Four wheels carry the bridge of a gantry robot, and each turns on a fixed axle. That axle is your part.

It goes through two steel walls, each 15 mm thick with a reamed 25 mm hole, and 60 mm apart. Take the outer wall's outer face as datum. Between the walls sits a 40 mm wide wheel on two ball bearings with 25 mm bore and 17 mm width, flush with the wheel's faces, with loose spacers beside them. The outer wall has two M8 threads, 22 mm to either side of the hole. Outside it, 100 mm is free.

In a hard stop the wheel carries up to 10 kN. The walls tilt slightly under load, so count three quarters of it on the inner bearing. The axle must not turn or creep, and must come out from outside for a wheel change. There is concrete dust. 48 a year.

The axle stands still and only bends, so it can be plain C45, turned in one piece with its flange and blackened.

The shank is 24.98 mm in diameter, which slides through holes and bearings by hand. It is 90 mm long: two walls and the gap, ending flush with the inner wall. With 7.5 kN on the inner bearing, 26 mm from the middle of its wall, the bending moment is 150 N m. On a section modulus of 1,530 mm³ that is 98 MPa, and it doesn't reverse as the wheel turns.

A flange 64 mm across and 8 mm thick bears on the outer wall. Two 9 mm holes, 44 mm apart, take M8 screws that stop the axle from turning and from walking out. With these removed, it draws out from outside as long as it is clean. Once dust or rust holds the shank, a plain flange lies flat on the wall and gives nothing to pull on. So the flange has two M8 threads right through, also 44 mm apart but at right angles to the 9 mm holes, where the wall behind is solid. The same two screws, 20 mm long, are turned in there and press it 12 mm off the wall, so that a lever fits behind it. Until then, grease in these threads keeps the dust out. A 1 mm chamfer at its tip leads it through the bearings.

CAD program (CadQuery, mm):

```python
"""Axle. Its origin is the middle of the flange's outer face, 8 mm outside the outer wall's outer face; z points inward, along the shank."""

import cadquery as cq

CLEAR = {4: 4.5, 5: 5.5, 6: 6.6, 8: 9, 10: 11, 12: 13.5, 16: 17.5, 20: 22, 24: 28}
PLATE = 15
WHEEL_GAP = 60
BEARING = (25, 62, 17)
AXLE_HEAD, AXLE_SCREWS = (64, 8), [(-22, 0), (22, 0)]
AXLE_JACKS = [(0, -22), (0, 22)]  # M8 threads, in which the axle's own screws press it off the wall


def lathed(points):
    """Revolves (diameter, z) points about z."""
    return (
        cq.Workplane("XZ")
        .polyline([(d / 2, z) for d, z in points])
        .close()
        .revolve(360, (0, 0), (0, 1))
    )


AXLE_L = WHEEL_GAP + 2 * PLATE
AXLE = BEARING[0] - 0.02
AXLE_PROFILE = [
    (0, 0),
    (AXLE_HEAD[0] - 2, 0),
    (AXLE_HEAD[0], 1),
    (AXLE_HEAD[0], AXLE_HEAD[1]),
    (AXLE, AXLE_HEAD[1]),
    (AXLE, AXLE_HEAD[1] + AXLE_L - 1),
    (AXLE - 2, AXLE_HEAD[1] + AXLE_L),
    (0, AXLE_HEAD[1] + AXLE_L),
]

axle = (
    lathed(AXLE_PROFILE)
    .copyWorkplane(cq.Workplane("XY"))
    .pushPoints(AXLE_SCREWS)
    .circle(CLEAR[8] / 2)
    .cutBlind(AXLE_HEAD[1])
    .copyWorkplane(cq.Workplane("XY"))
    .pushPoints(AXLE_JACKS)
    .circle(8 / 2)
    .cutBlind(AXLE_HEAD[1])
)

result = axle
```
